Five power semiconductors on a mains power supply's board give off 21 W between them and need a common heat sink. Millimetres: y along the board from the sink's middle, z up from the board, x from the devices' backs toward the case wall.
1. The devices stand upright against the plane x = 0, each with one M3 screw at z 15.5, at y −27.5, −16.5, −5.5, 5.5 and 22. They are up to 4.7 thick and 22 high.
2. Their lead holes, up to 1.4 in diameter, are centred at x −2.6 or further out. Keep 2.5 on the board between hole edges and the sink.
3. Air flows along y, 3.2 l/s through the whole case.
4. The case wall is at x 14.9 and the roof at z 31.8; other parts stand at y ±34.
5. The sink is soldered to the board and carries the devices.

We need 300,000 a year.

Because the air runs along the row of devices, the sink can have one constant section: 6063-T6 aluminium, extruded, sawn to 66, then drilled and tapped.

A 3.5 spine carries the devices. Eight fins, 1 thick and 9 long, reach toward the case wall and form ducts with it. The top two also reach 7 over the devices, where there is free height. In all, the sink has about 150 cm² of surface.

Along the screw line the spine thickens to 5.2, which gives the M3 threads more than the spine alone would. The fins are spaced wider there to make room.

The foot is set back 2 from the devices' plane, and the spine ends 3.5 above the board. A foot flush with the plane would stand only 1.9 from the largest lead holes; set back, it is 3.9 away.

Three holes of 1.4 in the foot take pressed-in solder pins, at y −22, 0 and 22.

CAD program (FreeCAD, mm):

```python
"""Heat sink."""

import FreeCAD as App
import Part
from FreeCAD import Vector

SINK_L = 66
SPINE = 3.5
SINK_THREAD = 5.2
DEVICE_Z = 15.5
FIN_T, FIN_L, FIN_PITCH, FIN_COUNT, SCREW_GAP, OVERHANG = 1, 9, 3.4, 4, 3.6, 7  # so many fins above the screws, and as many below
SINK_FOOT, FOOT_H = (2, 5.5), 3.5  # set back from the devices' lands, for creepage
SINK_PIN_X, SINK_PIN_Y, SINK_PIN_HOLE = sum(SINK_FOOT) / 2, (-22, 0, 22), 1.4
DEVICE_Y = (-27.5, -16.5, -5.5, 5.5, 22)  # low side, high side, boost switch, boost diode, bridge


def span(x0, x1, z0, z1):
    """A bar between its limits, as long as the sink."""
    return Part.makeBox(x1 - x0, SINK_L, z1 - z0, Vector(x0, -SINK_L / 2, z0))


def sink_body():
    """A spine for the devices at x = 0, thicker along their screws. Its level fins form ducts with the far wall; the top two also reach over the devices."""
    fins = sorted(DEVICE_Z + way * ((SCREW_GAP + FIN_T) / 2 + i * FIN_PITCH) for way in (-1, 1) for i in range(FIN_COUNT))
    spine = span(0, SPINE, FOOT_H, fins[-1])
    bars = [
        span(*SINK_FOOT, 0, fins[1]),
        span(0, SINK_THREAD, fins[FIN_COUNT - 1], fins[FIN_COUNT]),
    ]
    for z in fins:
        bars.append(span(-OVERHANG if z in fins[-2:] else SPINE, SPINE + FIN_L, z - FIN_T / 2, z + FIN_T / 2))
    body = spine.multiFuse(bars).removeSplitter()
    long_edges = [e for e in body.Edges if abs(e.tangentAt(e.FirstParameter).y) > 0.999]
    return body.makeFillet(0.4, long_edges)


screw_holes = [
    Part.makeCylinder(1.5, SINK_THREAD, Vector(0, y, DEVICE_Z), Vector(1, 0, 0))
    for y in DEVICE_Y
]
pin_holes = [
    Part.makeCylinder(SINK_PIN_HOLE / 2, 5, Vector(SINK_PIN_X, y, 0))
    for y in SINK_PIN_Y
]

result = sink_body().cut(screw_holes + pin_holes)
Part.show(result)
```
